Five identical members tie the two sides of a shelf cart together: two under the lower shelf, one under the upper and two at the top.

- Each fits between steel faces 810 mm apart, on 40 mm square tubes.
- Under the lower shelf, the board rests on both members, and a hitch plate 100 mm wide joins the middle of the underside of one, 40 mm below the board.
- Worst load: the whole 1,500 N of the lower shelf at mid-span, together with 750 N of horizontal pull from the hitch.
- Dry indoor hall, with knocks from parts being loaded.
- The cart is painted white after it is joined.
- 1,000 a year.

With 40 mm between board and hitch plate, and 40 mm tubes at both ends, a 40 x 40 mm square tube in S235 fits everywhere. Only the wall is open.

With 1.5 mm, and the ends counted as hinged, the vertical load gives 1,500 x 810 / 4 = 304 N m. At mid-span, where the tube has no hole, that is 111 MPa. The pull adds about 55 MPa at a corner. The sum of 166 MPa is still under the steel's 235.

A straight saw cut at 810 mm is all the shaping, and one length serves all five places. Both ends are welded shut, so a 4.5 mm hole in the underside lets the hot air out. In the middle, the hitch plate would cover it on one member in five. So it sits 200 mm to one side, where the plate, which reaches 50 mm from the middle, leaves it open and the bending is only about half as great.

CAD program (build123d, mm):

```python
"""Cross rail."""

from build123d import *

CART_HALF = 445
TUBE = 40
TUBE_WALL = 1.5
CROSS_L = 2 * (CART_HALF - TUBE)
VENT_HOLE = 4.5
VENT_X = 200  # off the middle, which the hitch plate covers on one of the rails
RIVET_NUT = {5: (7, 12.5, 5.5), 6: (9, 14.5, 6.5)}
DOWN = (Align.CENTER, Align.CENTER, Align.MAX)
CUT = Mode.SUBTRACT


def facing(origin, way, x_dir=None):
    """A place whose z axis points that way."""
    return Location(Plane(origin, x_dir=x_dir, z_dir=way))


def drill(places, d, depth):
    """Flat-bottomed holes in the part at hand, down each place's z axis."""
    with Locations(*places):
        Cylinder(d / 2, depth, align=DOWN, mode=CUT)


def tube_section(plane, w, h, wall):
    with BuildSketch(plane) as sketch:
        RectangleRounded(w, h, 2 * wall)
        RectangleRounded(w - 2 * wall, h - 2 * wall, wall, mode=CUT)
    return sketch.sketch


length = CROSS_L
w = TUBE
h = TUBE
wall = TUBE_WALL
screws = ()
screw_y = 0

with BuildPart() as tube:
    extrude(tube_section(Plane.YZ, w, h, wall), length / 2, both=True)
    drill([facing((VENT_X, 0, -h / 2), (0, 0, -1))], VENT_HOLE, wall)
    if screws:
        drill([(x, screw_y, h / 2) for x in screws], RIVET_NUT[5][0], wall)

result = tube.part
```
